One end plate should serve two shafts in the same machine; 80 a year in all. Both shaft ends have two M8 threads, 30 mm apart.

The first shaft is 80 mm thick. A bearing's inner ring, 104 mm outside, stands 1 mm beyond its end and must be clamped there.

The second is splined, 56 mm thick and 65 over the splines. A pinion stands 1 mm beyond its end and must be held on, also upside down. The pinion is 99 mm across the bottoms of its teeth. The gear it drives passes 51.6 mm from the shaft's centre, level with your plate, and a table turns 10 mm above the pinion's end.

The gears are spur gears, so there is little thrust: allow 1 kN. Both places are greasy and indoors.

The second shaft rules. Its mating gear passes 51.6 mm from the centre, so the plate is 96 mm across and clears it by 3.6 mm. That also keeps it inside the bottoms of the pinion's teeth. On the first shaft the same disc overlaps the bearing ring by 8 mm all round, so one piece does for both.

It is 8 mm thick, which leaves 2 mm under the turning table. A raised screw head would hit the table, so the two M8 holes are countersunk and the heads lie flush.

The plate has no step or spigot. Ring and pinion both stand 1 mm proud of their shafts, so a flat face presses on them and never on the shaft.

The thrust is 1 kN at most, but the screws load the plate more: they bend it across the 1 mm gap. The bearing ring, with its 80 mm bore, is the worse place. Each half of its edge pushes back with one screw's pull, 25.5 mm from the line through the screws, where the plate's section modulus is (96 - 2 x 9) x 8² / 6 = 832 mm³ with plain holes, and about 720 mm³ with the countersinks taken off too. At the usual 25 N m an M8 screw pulls about 15.6 kN, which makes 550 MPa, and S235 would stay bent. So tighten the screws to 8 N m only, with thread lock. They then pull 5 kN each, together ten times the thrust, and the plate sees 5000 x 25.5 / 720 = 177 MPa. For that, S235 is enough. It is laser-cut, countersunk and zinc plated.

The model, in build123d:

```python
"""Retainer."""

import math
from build123d import *

RETAINER_D, RETAINER_T, RETAINER_BOLTS = 96, 8, 30
CLEAR = {3: 3.4, 4: 4.5, 5: 5.5, 6: 6.6, 8: 9, 10: 11, 12: 13.5, 16: 17.5, 20: 22}  # ISO 273 medium
SINK = 2.24  # ISO 10642 heads, in diameters
UP = (Align.CENTER, Align.CENTER, Align.MIN)


def polar(radius, angle):
    return radius * math.cos(math.radians(angle)), radius * math.sin(math.radians(angle))


def circle_of(diameter, count, start=0, centre=(0, 0)):
    return [(centre[0] + x, centre[1] + y) for x, y in (polar(diameter / 2, start + 360 * k / count) for k in range(count))]


RETAINER_SCREWS = circle_of(RETAINER_BOLTS, 2, 90)


def sunk(places, d):
    """Through holes for ISO 10642 screws that go in along -z of each place."""
    with Locations(*places):
        CounterSinkHole(CLEAR[d] / 2, SINK * d / 2, 20, counter_sink_angle=90)


with BuildPart() as retainer:
    Cylinder(RETAINER_D / 2, RETAINER_T, align=UP)
    sunk([(x, y, RETAINER_T) for x, y in RETAINER_SCREWS], 8)

result = retainer.part
```
